The electronics pod on our buoy is carried by a flexible hose, and you are designing the piece between them. We make 50 buoys a year.

Measure from the underside of the pod's floor. The floor is ASA, 2.6 mm thick, with a 21.2 mm hole; nothing may stand above it, because wiring is spread out there. The hose comes from below, 19 mm outside, and ends 6.5 mm under the datum. An ABS barb of 13 mm outside diameter sits in the hose and projects 6 mm beyond its end. It has to be fixed in your piece.

Four leads and a cord come up inside a 9.5 mm circle and turn sideways in the pod at once. The cord takes any lifting load, up to 180 N, to a cleat on the pod's floor. The cleat's near face is 11 mm from the hole's axis, and the cord enters it 4.8 mm above the datum. When taut, the cord therefore bends over your piece's mouth and presses on it, down and sideways. The hose adds its bending, about 0.3 N m at 20 degrees in any direction. The joint to the floor must be watertight.

Both neighbours are styrene plastics that solvent cement joins, so I turn the piece from ABS rod and cement it to floor and barb. That seals the joints without a gasket or nut.

A spigot of 21 mm fills the floor's thickness exactly, 2.6 mm, and leaves the pod's inside flush. Below it a collar, 26 mm across and 9 mm long, bears on the underside. The ring of contact is about 178 mm² and lies outside the hole, where it resists the hose's bending best.

When the buoy is lifted by the pod, the taut cord presses on the piece's mouth with at most 180 N down and 180 N sideways. The hole's wall takes the sideways push. The downward one draws the collar away from the floor, so the cement has to hold it: 180 N on 178 mm² is 1.0 MPa, and a lever of up to 8 mm adds 1440 N mm / 963 mm³ = 1.5 MPa. With 0.3 MPa from the hose, the worst edge sees 2.8 MPa, even without the spigot's cement. A sound solvent joint in ABS holds 5 MPa or more.

The collar's lower end has a seat of 19.1 mm, 2.5 mm deep, which steadies the hose's end. Behind it a 13.1 mm seat takes the 6 mm of barb. Each has 0.1 mm on the diameter for cement and fit, and a small chamfer leads the barb in.

The leads pass through a 10 mm bore. At the pod end it widens to 16 mm over the last 2 mm, so they can turn outward without lying on a sharp edge.

The model, in CadQuery:

```python
"""Stalk head, drawn upside down: z = 0 is the underside of the pod's floor, and Z points down along the hose. Its spigot is cemented in the floor."""

import cadquery as cq

LEAD_IN = 0.5
CEMENT_PLAY = 0.1  # on the diameter of each cemented socket
STALK_L, FERRULE_D, FERRULE_L = 103, 26, 9
HOSE_D = 19
HOSE_L = 90
HOSE_SEAT = FERRULE_L - (STALK_L - HOSE_L) / 2  # each hose end lies this deep in its collar
FOOT_BORE = 10
SPIGOT_D, FUNNEL_D, FUNNEL_L = 21, 16, 2
BARB_D = 13  # the hose is stretched over it
BARB_SOCKET = 6
POD_WALL = 2.6


def rims(part, diameter):
    """The round edges of that diameter, from the lowest to the highest."""
    return part.edges("%CIRCLE").filter(lambda e: abs(2 * e.radius() - diameter) < 1e-3).sort(lambda e: e.Center().z)


head = (
    cq.Workplane("XY")
    .circle(FERRULE_D / 2)
    .extrude(FERRULE_L)
    .union(cq.Workplane("XY").circle(SPIGOT_D / 2).extrude(-POD_WALL))
    .faces(">Z")
    .workplane(origin=(0, 0, 0))
    .hole(HOSE_D + CEMENT_PLAY, HOSE_SEAT)
    .faces(">Z")
    .workplane(origin=(0, 0, 0))
    .hole(BARB_D + CEMENT_PLAY, HOSE_SEAT + BARB_SOCKET)
    .faces(">Z")
    .workplane(origin=(0, 0, 0))
    .hole(FOOT_BORE)
)
funnel = cq.Solid.makeCone(FUNNEL_D / 2, FOOT_BORE / 2, FUNNEL_L, pnt=cq.Vector(0, 0, -POD_WALL))
head = head.cut(cq.Workplane(obj=funnel))  # the leads fan out here
head = head.newObject([rims(head, SPIGOT_D).vals()[0], rims(head, BARB_D + CEMENT_PLAY).vals()[-1]]).chamfer(LEAD_IN)

result = head
```
